A syringe pump's pusher slides on two of these rods, which keep it from turning and tipping. Each rod spans 143 mm between two blocks and enters a blind seat in each, 6.00 mm in diameter and 11 mm deep, where an M3 set screw bears on it 5 mm in from the face. The pusher's bronze bushings are 19 mm long with a finished bore of about 6.01 mm, and travel 114 mm, at up to 125 mm a minute under load and faster by hand. On the front rod a slit collar with a 6 mm bore can be clamped anywhere. The pusher puts a bending moment of up to 2.3 N m on one rod. Spills and 70% ethanol reach the rods, which are oiled now and then. At two per pump, that makes 2,400 a year.

Bushings and seats leave little freedom in diameter, so the work is in fit and material. I make the rod 5.97 mm, which gives 0.03 mm of play in the seats and about 0.04 in the bushings.

Even if one section takes the whole 2.3 N m, the stress is 2,300 / (π x 5.97³ / 32) = 110 MPa, which stainless 303 carries. It also needs no coating that the bushings or the collar would wear through.

The rod is 163 mm long, 10 mm in each seat. That leaves 1 mm at each blind end, so the blocks are never held apart by a long rod. It is faced and chamfered 0.5 mm at both ends on the lathe, then centreless ground, since a plain cylinder without shoulders passes straight through the grinder.

The model, in OpenSCAD:

```openscad
// Guide rod.

$fn = 96;

END_X = -110.5;
END_L = 27;
HOLDER_L = 51;
HOLDER_X = -END_X - HOLDER_L;
SPAN = HOLDER_X - END_X - END_L;
ROD_D = 6;
ROD_IN = 10;
PLAY = 0.03;
CHAMFER = 0.5;

// Round bar along z, from start to end, with both ends chamfered by c.
module round_bar(d, start, end, c) {
    r = d / 2;
    rotate_extrude()
        polygon([
            [0, start],
            [r - c, start],
            [r, start + c],
            [r, end - c],
            [r - c, end],
            [0, end]
        ]);
}

round_bar(ROD_D - PLAY, 0, SPAN + 2 * ROD_IN, CHAMFER);
```
